A breaker's latch must swing clear as soon as its trip lever lets go, even when the linkage hardly loads it. Design the spring that drives it.

The latch's pivot is zero, seen from the front, x right, y up. The latch turns on a fixed pillar, which is 4.0 mm thick behind it. A 1 mm plate lies behind, and 2.7 mm of depth is free between plate and latch. The plate has a 1.2 mm hole at (-3.5, 5.1) to anchor the spring. The latch is 1.2 mm thick; its tail hangs down, at rest turned 4.5 degrees clockwise about the pivot, with its left edge 1.5 mm from the pivot's line, and has to be pushed to the right.

From rest the latch swings 58.5 degrees anticlockwise. The spring must still push at the end, with at least 5 Nmm. At the start it must stay under 30 Nmm, because its force also loads the trip edge. One per breaker, 300,000 a year.

The depth of 2.7 mm and the pillar in the middle suit a torsion spring wound round the pillar. It is coiled and hooked from spring wire in one run on a bender.

I use 0.55 mm wire at a mean radius of 2.5 mm. The coil is 4.45 mm inside, which clears the 4 mm pillar when wound tightest, and it opens as the latch swings. Three turns and a part, at 0.6 mm pitch, stack to 2.5 mm.

The rate is 206,000 x 0.55⁴ / (67.8 x 5 x 3.3) = 17 Nmm a radian. Fitted with 85 degrees of preload it starts at 25 Nmm. After 58.5 degrees, 26.5 remain, which is still about 8 Nmm. Bending stress at the start is about 1,500 MPa, so the wire must be a high-tensile grade.

One end hooks 1.3 mm back into the plate's hole. The other turns 1.4 mm forward and leans on the left edge of the tail.

The model, in build123d:

```python
"""Latch spring."""

from math import acos, atan2, cos, degrees, radians, sin
from build123d import *

LATCH_PIVOT = Vector(-12.25, 8.25)
LATCH_SET = 4.5


def polar(r, angle):
    return Vector(r * cos(radians(angle)), r * sin(radians(angle)))


LATCH_HOOK = LATCH_PIVOT + Vector(-1.78, -4.8).rotate(Axis.Z, -LATCH_SET)
LATCH_SPRING = (0.55, 2.5, 3, -1, LATCH_PIVOT, Vector(-15.5, 13.5), LATCH_HOOK, (1.3, 1.4), 85)
HOOK_R = 0.65
TURN_GAP = 0.05


def winding(r, start, sweep_angle, pitch):
    """A helix about Z that begins and ends level."""
    count, hand = round(abs(sweep_angle) / 30), 90 if sweep_angle > 0 else -90
    points = [polar(r, start + sweep_angle * k / count) + (0, 0, pitch * abs(sweep_angle) / 360 * k / count) for k in range(count + 1)]
    return Edge.make_spline(points, [polar(1, start + hand), polar(1, start + sweep_angle + hand)], scale=False)


def torsion_path(wire, r, turns, hand, centre, rear, front, hooks, preload):
    """Rear hook, leg, coils, leg, front hook."""
    rear, front = rear - centre, front - centre
    start = degrees(atan2(rear.Y, rear.X) + hand * acos(r / rear.length))
    end = degrees(atan2(front.Y, front.X) - hand * acos(r / front.length))
    coils = winding(r, start, hand * (360 * turns + hand * (end - start) % 360), wire + TURN_GAP)
    front += (0, 0, (coils @ 1).Z)
    with BuildLine() as path:
        FilletPolyline(rear - (0, 0, hooks[0]), rear, coils @ 0, radius=HOOK_R)
        add(coils)
        FilletPolyline(coils @ 1, front, front + (0, 0, hooks[1]), radius=HOOK_R)
    return path.wire()


path = torsion_path(*LATCH_SPRING)
d = LATCH_SPRING[0]

with BuildPart() as p:
    with BuildSketch(Plane(path @ 0, z_dir=path % 0)):
        Circle(d / 2)
    sweep(path=path)

result = p.part
```
